The compressor's rear panel is a bare steel skin right behind the motor and airend. It needs a sound-absorbing lining, one per machine, 800 a year. The panel pulls straight off for service and takes the lining with it.

Measure x from the panel's middle, z from the floor, and depth from its inner face.
- The frame's posts begin at x ±613.5. Screw heads reach in to x 608.7 at z 720 and 1370, centred 12.5 mm deep.
- The panel's foot is folded in at z 128.5. Bolt heads under the top rail hang down to z 1484.
- The baffle and the fan's box end 23.5 mm from the skin.
- A sealing collar round the dryer's air vents is fixed to the same skin, from x −611 to −188 and z 702 to 1058. Leave it and the vents free.

Room air is at 5 to 40 °C; the lining carries only its own weight.

A large flat skin needs damping and absorption over as much of its area as the frame allows. Foam cut from sheet gives that without a mould, and glue holds it to the panel when the panel comes off.

The foam is 20 mm thick. That leaves 3.5 mm to the baffle and the fan's box, so the panel goes on without dragging over their edges.

The outline is 1207 mm wide and 1327 mm high. Its sides end at x ±603.5, which is 5 mm clear of the screw heads, and its top at z 1468, 16 mm under the bolt heads.

One rectangular step, 415.5 × 356 mm, makes room for the vents' collar. It is open to the side, because the collar reaches past the foam's edge there and a strip beyond it would have no room. The foam butts against the collar's other three sides, so no bare skin is left between them.

The part in build123d (millimetres):

```python
"""Rear foam. x and z are measured as in the brief; the panel's inner face lies at y = -413.5, and depth runs from it toward +y."""

import math
from build123d import *

RIGHT = (1, 0, 0)
FRONT = (0, 1, 0)
UP = (0, 0, 1)
LENGTH = 1290
WIDTH = 830
HALF_L, HALF_W = LENGTH / 2, WIDTH / 2
SHEET = 1.5
FOAM = 20
DECK_Z = 127
END_X = HALF_L - SHEET  # outer faces of the end panels
REAR_Y = SHEET - HALF_W
POST = 30
LIP_X = END_X - POST
RAIL_Z = 1488
DRYER_Z0 = 712
DUCT_X0 = -598
DUCT_X1 = -204
DUCT_Z1 = 1042
DUCT_COLLAR = (DUCT_X0 - 13, DUCT_X1 + 16, DRYER_Z0 - 10, DUCT_Z1 + 16)


def across(axis, at=0):
    """The sketch plane at that height, and the way in which heights rise."""
    if isinstance(axis, Plane):
        return axis.offset(at), axis.z_dir
    plane, way = {"x": (Plane.YZ, RIGHT), "y": (Plane.XZ, FRONT), "z": (Plane.XY, UP)}[axis]
    return Plane(origin=Vector(way) * at, x_dir=plane.x_dir, z_dir=plane.z_dir), Vector(way)


def rounded_path(points, radii, close=False):
    """Straight lines through the points, with a tangent arc at each corner that has a radius. A negative one is a chamfer."""
    points, stations = [Vector(p) for p in points], []
    for k, (corner, radius) in enumerate(zip(points, radii)):
        if not radius or not close and k in (0, len(points) - 1):
            stations.append((corner,))
            continue
        back, on = (points[k - 1] - corner).normalized(), (points[(k + 1) % len(points)] - corner).normalized()
        if radius < 0:
            stations += [(corner - back * radius,), (corner - on * radius,)]
            continue
        half = math.radians(back.get_angle(on)) / 2
        crown = corner + (back + on).normalized() * (radius / math.sin(half) - radius)
        stations.append((corner + back * (radius / math.tan(half)), crown, corner + on * (radius / math.tan(half))))
    edges = []
    for k, here in enumerate(stations):
        if len(here) == 3:
            edges.append(Edge.make_three_point_arc(*here))
        there = stations[(k + 1) % len(stations)]
        if (close or k + 1 < len(stations)) and (there[0] - here[-1]).length > 1e-6:
            edges.append(Edge.make_line(here[-1], there[0]))
    return Wire(edges)


def outline_face(outline):
    """A face from corners (u, v) or (u, v, radius)."""
    return Face(rounded_path([p[:2] for p in outline], [p[2] if len(p) > 2 else 0 for p in outline], close=True))


def prism(axis, outline, start, end, mode=Mode.ADD):
    plane, way = across(axis, start)
    extrude(plane * outline_face(outline), amount=end - start, dir=way, mode=mode)


def pad(axis, outline, start, end):
    with BuildPart() as piece:
        prism(axis, outline, start, end)
    return piece.part


x, z0, z1, (_, edge, low, high) = LIP_X - 10, DECK_Z + 14, RAIL_Z - 20, DUCT_COLLAR

result = pad("y", [(-x, z0), (x, z0), (x, z1), (-x, z1), (-x, high), (edge, high), (edge, low), (-x, low)], REAR_Y, REAR_Y + FOAM)
```
